The rotor core of an eight-pole servo motor is a stack of sheets, 53 long, and this is the sheet.

Inside runs a 45 h6 shaft with a 14 wide key that stands up to radius 26; its straight flanks are 36 long. The core is bonded to the shaft. Outside, eight rows of arc magnets are glued to a cylinder of radius 50.5. Each covers 36° and is 3.5 thick, and they have to be spaced evenly while the glue sets. The stator bore is 110.

Peak torque is 107 Nm. The magnets' flux stands still in this iron. A lighter rotor accelerates faster. The stack has to come out solid, without rivets. 530,000 a year.

Since the flux is steady here, iron loss does not choose the steel. M400-50A, 0.5 thick, is taken because it comes as strip with bonding varnish: the stack is baked under pressure and is then solid. A progressive die punches it.

Eight nibs on the rim, 7.8 wide and 1 high, sit in the 7.9 gaps between magnets and space them. They stay well below the magnets' outer face.

The bore is 45.04 and the keyway 14.04, loose enough for stacking and for the bond. At 107 Nm the key pushes with 4.8 kN, about 30 MPa on its flank.

Eight holes of 12 on a 73 circle take out about 0.37 kg over the stack. They lie under the middle of each magnet, where its flux parts to both sides and little crosses the hole. They also serve as pilots in the die.

The part in CadQuery (millimetres):

```python
"""Rotor sheet."""

import cadquery as cq

SHEET_T = 0.5
POLES = 8
CORE_D = 101
NIB_W, NIB_H, CORE_HOLE_D, CORE_HOLE_CIRCLE = 7.8, 1, 12, 73
CORE_SEAT_D, CORE_PLAY = 45, 0.04
KEY_W = 14
KEY_ROOM = 3.8

nib = (
    cq.Workplane("XY")
    .box(2 * NIB_H, NIB_W, SHEET_T, centered=(True, True, False))
    .edges("|Z")
    .fillet(0.3)
)
key = (
    cq.Workplane("XY")
    .box(KEY_W + CORE_PLAY, 2 * KEY_ROOM, SHEET_T, centered=(True, True, False))
    .edges("|Z")
    .fillet(0.3)
    .translate((0, CORE_SEAT_D / 2, 0))
)

sheet = (
    cq.Workplane("XY")
    .circle(CORE_D / 2)
    .circle((CORE_SEAT_D + CORE_PLAY) / 2)
    .polarArray(CORE_HOLE_CIRCLE / 2, 0, 360, POLES)
    .circle(CORE_HOLE_D / 2)
    .extrude(SHEET_T)
    .polarArray(CORE_D / 2, 180 / POLES, 360, POLES)  # nibs space the magnets
    .eachpoint(lambda loc: nib.val().moved(loc), combine=True)
    .cut(key)
)

result = sheet
```
